- Job: carry the undriven side of a patrol robot's tilting camera head. A servo on the opposite side takes the tilt torque.
- Datum: the tilt axis, which is level, where it crosses the upright pan axis.
- Below: a flat on the turntable, 23 mm from the pan axis, with two M4 threads 16 mm apart, 113 mm under the tilt axis. The flat runs from 105 to 121 mm under it.
- At the tilt axis: a flanged ball bearing, 8 × 16 × 5 mm, flange 18 × 1.1 mm on the side toward the pan axis.
- Room: the head's side wall is 30 mm from the pan axis. Its roof passes 20 mm from the tilt axis as the head turns from 40° down to 90° up. Beside the arm, the chin comes to 16.7 mm in front of the tilt axis at 40° down, and a cable grommet in the roof to 17 mm behind it at 90° up.
- Load: head and added sensors weigh 2 kg. Allow all 20 N sideways on this arm, as when the robot lies on its side.
- Outdoors, dusty; 60 a year.

The arm has to fit the 7 mm between turntable flat and head wall, so it is a flat plate, 4 mm thick, laser-cut from 6061-T6 and anodised. That leaves 3 mm to the wall.

The bearing sets the thickness too: behind its 1.1 mm flange, 3.9 mm of ring sits in the plate. The 16 mm bore is reamed, and the ring is bonded in, because so thin a plate is a poor press seat.

The arm is 30 mm wide and ends 15 mm above the tilt axis. Square top corners would reach 21 mm from the axis and strike the roof at 20; with a 14 mm radius they reach 15.4 mm. The arm's edges, 15 mm from the axis, clear the chin by 1.7 mm and the grommet by 2 mm.

Low down there is a 14 × 16 mm opening. It leaves 16 mm of width, and 20 N sideways gives 20 × 94 / 43 mm³ = 44 MPa there, well within the alloy. Two 4.5 mm holes take the foot screws.

CAD program (build123d, mm):

```python
"""Idler yoke arm. z counts from the ground, and the tilt axis is at y = 0, z = 1348.
The face toward the head's wall is x = 0; the face on the turntable's flat is x = 4."""

from build123d import *

LEFT = (1, 0, 0)
SIDES = (-1, 1)
CLEAR = {3: 3.4, 4: 4.5, 5: 5.5, 6: 6.6, 8: 9}
PLATE = 4
SPINDLE_Z = (1227, 1243)
YOKE_W = 30
YOKE_SCREW = (8, 1235)
TILT_Z = 1348
IDLER = (8, 16, 5)
ON_FLOOR = (Align.CENTER, Align.CENTER, Align.MIN)


def mirrored(points):
    return [*points, *[(-p[0], *p[1:]) for p in reversed(points)]]


def outline(points):
    """A closed outline through corners (u, v) or (u, v, radius)."""
    clockwise = sum(a[0] * b[1] - a[1] * b[0] for a, b in zip(points, [*points[1:], points[0]])) < 0
    with BuildSketch() as sketch:
        Polygon(*[p[:2] for p in (points[::-1] if clockwise else points)], align=None)
        for u, v, radius in (p for p in points if len(p) == 3):
            fillet(sketch.vertices().sort_by_distance((u, v, 0))[0], radius)
    return sketch.sketch


def window(u0, u1, v0, v1, *radius):
    return outline([(u0, v0, *radius), (u1, v0, *radius), (u1, v1, *radius), (u0, v1, *radius)])


def along_x(sketch, x0, x1, mode=Mode.ADD):
    """Extrudes a side view (y, z)."""
    extrude(Plane.YZ.offset(x0) * sketch, x1 - x0, dir=LEFT, mode=mode)


def facing(point, way):
    return Plane(origin=point, z_dir=way).location


def bosses(d, points, way, length, mode=Mode.ADD):
    with Locations(*[facing(p, way) for p in points]):
        Cylinder(d / 2, length, align=ON_FLOOR, mode=mode)


def holes(d, points, way, depth):
    bosses(d, points, way, depth, Mode.SUBTRACT)


d = IDLER[1]
places = [(0, 0)]

half = YOKE_W / 2
with BuildPart() as arm:
    along_x(outline(mirrored([(half, SPINDLE_Z[0], 3), (half, TILT_Z + half, 14)])), 0, PLATE)
    along_x(window(-7, 7, SPINDLE_Z[1] + 6, SPINDLE_Z[1] + 22, 5), 0, PLATE, Mode.SUBTRACT)
    holes(CLEAR[4], [(0, s * YOKE_SCREW[0], YOKE_SCREW[1]) for s in SIDES], LEFT, PLATE)
    holes(d, [(0, y, TILT_Z + z) for y, z in places], LEFT, PLATE)

result = arm.part
```
